Four places in a robot's wrist need a short shaft between a gear and a toothed-belt pulley, and one shaft should fit all. Distances run outward from the gears' apex.

The gear's hub, bore 25, ends at 74. Ball bearings 25 × 52 × 15 fill 74 to 89 and 135 to 150. In one place the inner bearing is missing and a gear socket takes its room. A lip seal for a 32 mm shaft stands between 127 and 134 and keeps oil from the belt side. The pulley, bore 25, fills 150 to 194, or only to 192 in the two places where it has no flanges. Both hubs have keyways 8 mm wide.

Torque peaks at 65 Nm in both directions, at about 3,000 rpm. That makes 1,600 shafts a year.

Both bearings need a shoulder and the seal needs a larger diameter, so one collar serves all three. It runs from 89 to 135, between the bearings, and is 32 mm across under the seal and 31.4 mm elsewhere, so that only the seal's land on it is ground.

On either side the shaft is 25 mm, a light press in the bearings. It runs from 38 to 192, 154 mm in all. Each end has a keyway for an 8 × 25 key. Taking 21 mm as the core beside a keyway, 65 Nm gives 36 MPa in torsion. The key's flank, 17 × 3 mm, carries 5.2 kN, or 102 MPa, in both directions, which is why I choose 42CrMo4.

The blank is turned from both ends and the keyways are milled. The seal's land is hardened against wear, then ground with both seats in one holding so that they run true.

The part in CadQuery (millimetres):

```python
"""Stub shaft. It stands along z, outward; z = 0 is its inner end, 38 from the gears' apex."""

import cadquery as cq

STUB_SEAL = (32, 45, 7)
KEY = {6: (6, 3.5, 2.8), 8: (7, 4, 3.3), 10: (8, 5, 3.3)}  # DIN 6885, by width: height, depth in the shaft, depth in the hub
K5 = 0.012
TURNED_EDGE = 0.6
STUB_START, STUB_KEYS = 38, ((56, 25), (173, 25))  # from the bevel's apex; keys: (middle, length)
STUB_D, STUB_END, STUB_KEY = 25, 192, 8
STUB_COLLAR = (89, 135)
STUB_SEAL_AT = STUB_COLLAR[1] - STUB_SEAL[2] - 1

edge = TURNED_EDGE
seat_r = (STUB_D + K5) / 2
collar_r = (STUB_SEAL[0] - 0.6) / 2
seal_r = STUB_SEAL[0] / 2
collar_start, seal_start, collar_end, length = (
    z - STUB_START for z in (STUB_COLLAR[0], STUB_SEAL_AT - 5, STUB_COLLAR[1], STUB_END)
)

# The contour (radius, z), with its outer corners chamfered.
piece = (
    cq.Workplane("XZ")
    .polyline([
        (0, 0),
        (seat_r - edge, 0),
        (seat_r, edge),
        (seat_r, collar_start),
        (collar_r - edge, collar_start),
        (collar_r, collar_start + edge),
        (collar_r, seal_start),
        (seal_r, seal_start + edge),
        (seal_r, collar_end - edge),
        (seal_r - edge, collar_end),
        (seat_r, collar_end),
        (seat_r, length - edge),
        (seat_r - edge, length),
        (0, length),
    ])
    .close()
    .revolve(360, (0, 0), (0, 1))
)

# The floor of a keyway in a shaft along z.
key_plane = cq.Plane(origin=(STUB_D / 2 - KEY[STUB_KEY][1], 0, 0), xDir=(0, 0, 1), normal=(1, 0, 0))
for middle, key_length in STUB_KEYS:
    keyway = (
        cq.Workplane(key_plane)
        .center(middle - STUB_START, 0)
        .slot2D(key_length, STUB_KEY)
        .extrude(10)
    )
    piece = piece.cut(keyway)

result = piece
```
